A robot's elbow is turned by a roller chain from a geared drive in the upper arm, and this is the sprocket on the drive. The chain is ISO 606 05B-1: 8 mm pitch, 5 mm rollers, 3 mm between inner plates, plates 7.1 mm high, 8.6 mm over everything. It runs one to one to a 13-tooth sprocket 128 mm away. From the drive's output face, z = 0, the chain's middle lies at z = 8. That face is a 40 mm flange with four M4 threads on a 17 mm circle and a 3 mm dowel at 16 mm radius, 3 mm proud. Its outermost 0.1 mm is a diamond friction shim, which lets the screws carry the torque: a grip of 0.4 in place of 0.15. A fixed ring surrounds the flange, with its front at z = −2. Peak torque is 35 N m, in both directions, over 125° each way. Quantity: four a year.

One to one means 13 teeth here too, on a pitch diameter of 8 / sin(180°/13) = 33.4 mm. At 35 N m the chain pulls 35 / 0.0167 = 2.1 kN on teeth that must fit a 3 mm gap, so the piece is 42CrMo4. It is turned from bar; then the teeth, 2.8 mm thick, are milled. They have only 0.1 mm of play on each side in the chain, and a plate that comes in further askew would land on a sharp edge. Both edges of their tips are therefore chamfered by 0.4 mm, which leads in a plate that is up to 0.5 mm out of line.

The flange is wider than the sprocket's root, and the chain's plates run close to it. The base is therefore a 44 mm disc that ends at z = 3, 0.7 mm short of the chain. Its 1.5 mm skirt centres on the 40 mm flange and clears the fixed ring by 0.5 mm. Behind the teeth a groove goes down to a 24 mm hub, since the plates, straight between their pins, reach in to 8 / tan(180°/13) − 7.1 = 25.4 mm.

The M4 screws pass right through that hub and bear on the outer face, inside the tooth roots. A reamed hole takes the dowel.

CAD program (build123d, mm):

```python
"""Drive sprocket. Sits on the elbow unit's flange, whose face is z = 0."""

import math
from types import SimpleNamespace as Sizes
from build123d import *

EDGE = 0.4  # lead-in on turned edges and on the mouths of bores
SLIP, TIGHT = 0.04, 0.02  # play of a pilot or journal, and interference of a press fit
PILOT = 1.5  # depth of a centring recess
DOWEL_D = 3
DOWEL_OUT = 3
METRIC = {2: (0.4, 2.4, 3.8, 1.5), 2.5: (0.45, 2.9, 4.5, 2), 3: (0.5, 3.4, 5.5, 2.5), 4: (0.7, 4.5, 7, 3),
          5: (0.8, 5.5, 8.5, 4), 6: (1, 6.6, 10, 5), 8: (1.25, 9, 13, 6), 10: (1.5, 11, 16, 8)}
BOARD_LIFT = 4
WAVE_HUB = 4.5  # by which a wave generator's hub stands out behind its circular spline
FLOAT = 0.8  # room for the wave spring behind a rotor's rear bearing


def rotary_sizes(**sizes):
    """Adds the stations along the axis: the output face is z = 0, and the unit lies below it."""
    u = Sizes(**sizes)
    u.z_ring = -u.nose - u.ring[2]
    u.z_plate = u.z_ring - u.plate
    u.z_boss = u.z_plate + u.sunk
    u.z_web = u.z_boss - u.gear_length
    u.z_fixed = u.z_web - WAVE_HUB - u.bearing[2]  # the rear faces of the rotor's two bearings, which lie partly inside the winding
    u.z_motor = u.z_web - 6
    u.z_rear = u.z_motor - u.motor.length - 2
    u.z_floating = u.z_rear + u.nest + FLOAT - u.bearing[2]
    u.z_cover = u.z_floating - FLOAT - 1
    u.z_rim = u.z_cover - 6.5
    u.z_board = u.z_rim - BOARD_LIFT
    u.z_mount = -u.nose - u.front_length
    u.retainer, u.retainer_pcd = u.bearing[1] + 11, u.bearing[1] + 4.5
    return u


MOTOR_50 = Sizes(tag="50", d=50, length=16, rotor=30, bore=22, stack=8, grams=(66, 21), name="50 x 8, 48 V 6 A, 0.3 N m, 1 N m peak, 8800 rpm")
SMALL = rotary_sizes(
    tag="14", motor=MOTOR_50, flange=40, nose=8, clamp=3, ring=(30, 55, 10), ring_name="RB3010UU", ring_grams=120,
    plate=3, sunk=0, spigot=2, gear=50, gear_length=11, spline=4.5, spline_pcd=43, spline_screw=(2.5, 8), cup=36, boss=2.5, boss_d=28, pilot=11,
    wave_bore=11, gear_grams=60, bearing=(12, 21, 5), bearing_name="6801", nest=3.5,
    tube=(8, 6.5), front=74, front_length=16, rear=60, cover_pcd=55, rim=49, bolts=4,
    out_pcd=17, out_screw=(4, 14), out_grip=6, dowel_r=16, flex_pcd=22, flex_screw=(3, 12), mount_pcd=67, mount_screw=(3, 25), ring_screw=(3, 10),
    mount_turn=45, out_turn=45, lead_turn=45)
SUB = Mode.SUBTRACT
Z = Vector(0, 0, 1)
SIDES = (1, -1)


def polar(r, degrees, u=0.0, v=0.0):
    return u + r * math.cos(math.radians(degrees)), v + r * math.sin(math.radians(degrees))


def hull(*circles):
    """The face that a belt round the circles (u, v, radius) encloses."""
    if sum(a[0] * b[1] - a[1] * b[0] for a, b in zip(circles, circles[1:] + circles[:1])) < 0:
        circles = circles[::-1]
    pairs = list(zip(circles, circles[1:] + circles[:1]))
    normals = [math.degrees(math.atan2(b[1] - a[1], b[0] - a[0]) - math.acos((a[2] - b[2]) / math.dist(a[:2], b[:2]))) for a, b in pairs]
    edges = []
    for k, (a, b) in enumerate(pairs):
        first, last = normals[k - 1], normals[k]
        edges.append(Edge.make_three_point_arc(*(polar(a[2], t, *a[:2]) for t in (first, first + (last - first) % 360 / 2, last))))
        edges.append(Edge.make_line(polar(a[2], last, *a[:2]), polar(b[2], last, *b[:2])))
    return Face(Wire(edges))


def turned(*corners, edge=EDGE):
    """Revolves the half section through corners (diameter, z) about Z, with a chamfer on each square outer edge."""
    points = [Vector(d / 2, z) for d, z in corners]
    sense = sum(a.cross(b).Z for a, b in zip(points, points[1:] + points[:1]))
    broken = []
    for k, p in enumerate(points):
        a, b = points[k - 1] - p, points[(k + 1) % len(points)] - p
        square = abs(a.dot(b)) < 1e-6 and b.cross(a).Z * sense > 0
        broken += [p + a.normalized() * edge, p + b.normalized() * edge] if edge and p.X and square and min(a.length, b.length) > 2.4 * edge else [p]
    revolve(Plane.XZ * Face(Wire.make_polygon(broken)), Axis.Z)


def circle_of(pcd, count, z=0.0, turn=0, on=Location(), down=False):
    """Places on a bolt circle."""
    return [on * Pos(*polar(pcd / 2, turn + k * 360 / count), z) * Rot(X=180 * down) for k in range(count)]


def rod(d, z0, z1):
    return Solid.make_cylinder(d / 2, z1 - z0, Plane((0, 0, z0)))


CUTS = []  # the machined features of the pieces built so far, in their order


def machined(part, kind, places, tool, **sizes):
    CUTS.append(Sizes(before=part.part, kind=kind, places=places, **sizes))
    add([place * tool for place in places], mode=SUB)


def drill_bit(*steps):
    """The room that drills leave: steps (diameter, z) from the top down, and a point of 140 degrees."""
    (d, z), (_, top) = steps[-1], steps[0]
    corners = [(0, 0, top), *((d / 2, 0, z) for d, z in steps), (0, 0, z - d / 2 * math.tan(math.radians(20)))]
    return Solid.revolve(Face(Wire.make_polygon(corners)), 360, Axis.Z)


def drill(part, places, d, depth, flat=False):
    machined(part, "drill", places, rod(d, -depth, 0.5) if flat else drill_bit((d, 0.5), (d, -depth)), d=d, depth=depth, flat=flat)


def clearance(part, places, size, depth):
    drill(part, places, METRIC[size][1], depth + 0.5)


def ream(part, places, size, depth, blind=False, press=True, lead=False):
    """For a pin or bush of that size, pressed in with 0.02, or with 0.03 from size 10 on."""
    d = size - press * TIGHT * (1.5 if size >= 10 else 1)
    tool = drill_bit((d, 0.5), (d, -depth - 1.2)) if blind else rod(d, -depth - 0.5, 0.5)
    machined(part, "ream", places, tool, d=d, depth=depth)
    if lead:
        lead_in(part, places, d)


def lead_in(part, places, d, size=EDGE):
    """A chamfer or countersink on the mouth of a bore, which lies at each place."""
    machined(part, "chamfer", places, Pos(Z=-size - EDGE) * Solid.make_cone(d / 2 - EDGE, d / 2 + size + 0.1, size + EDGE + 0.1), d=d, size=size)


def pocket(part, place, face, height):
    """A milled pocket or slot with its floor at the place."""
    machined(part, "pocket", [place], Solid.extrude(face, Z * height), face=face, height=height)


def flange_dowel(u, face=Location()):
    return face * Pos(*polar(u.dowel_r, u.out_turn + 180 / u.bolts))


def flange_heads(u, face, grip=None):
    """Where the heads of the output screws bear."""
    return circle_of(u.out_pcd, u.bolts, grip or u.out_grip, u.out_turn, face)


CHAIN = Sizes(pitch=8, roller=5, plate=7.1, inside=3, width=8.6, teeth=13, tooth=2.8, tip=37.4, hub=24, span=16 * 8, lean=3)
SPROCKET_D = CHAIN.pitch / math.sin(math.pi / CHAIN.teeth)
ELBOW_FACE = 17
CHAIN_X = 25


def tooth_gaps(part, low):
    """Each gap is a roller's seat and two flanks."""
    for k in range(CHAIN.teeth):
        pocket(part, Pos(Z=low - 0.3) * Rot(Z=k * 360 / CHAIN.teeth), hull((SPROCKET_D / 2, 0, CHAIN.roller / 2 + 0.05), (SPROCKET_D / 2 + 5, 0, 4.8)), CHAIN.tooth + 0.6)


low, high = (CHAIN_X - ELBOW_FACE - s * CHAIN.tooth / 2 for s in SIDES)
bore, rim = SMALL.tube[0], SMALL.flange + 4
with BuildPart() as sprocket:
    turned((bore, high), (CHAIN.tip, high), (CHAIN.tip, DOWEL_OUT), (rim, DOWEL_OUT), (rim, -PILOT), (SMALL.flange + SLIP, -PILOT), (SMALL.flange + SLIP, 0), (bore, 0))
    machined(sprocket, "neck", [Pos(Z=DOWEL_OUT)], rod(rim, 0, low - DOWEL_OUT) - rod(CHAIN.hub, 0, low), d=CHAIN.hub, width=low - DOWEL_OUT)
    # The tips' edge toward the drive, turned through the neck
    machined(sprocket, "chamfer", [Pos(Z=low)], rod(CHAIN.tip + 4 * EDGE, -EDGE, 2 * EDGE) - Pos(Z=-EDGE) * Solid.make_cone(CHAIN.tip / 2 - 2 * EDGE, CHAIN.tip / 2 + EDGE, 3 * EDGE),
             d=CHAIN.tip, size=EDGE)
    tooth_gaps(sprocket, low)
    clearance(sprocket, flange_heads(SMALL, Location(), high), SMALL.out_screw[0], high)
    ream(sprocket, [flange_dowel(SMALL) * Rot(X=180)], DOWEL_D + TIGHT, DOWEL_OUT, press=False)

result = sprocket.part
```
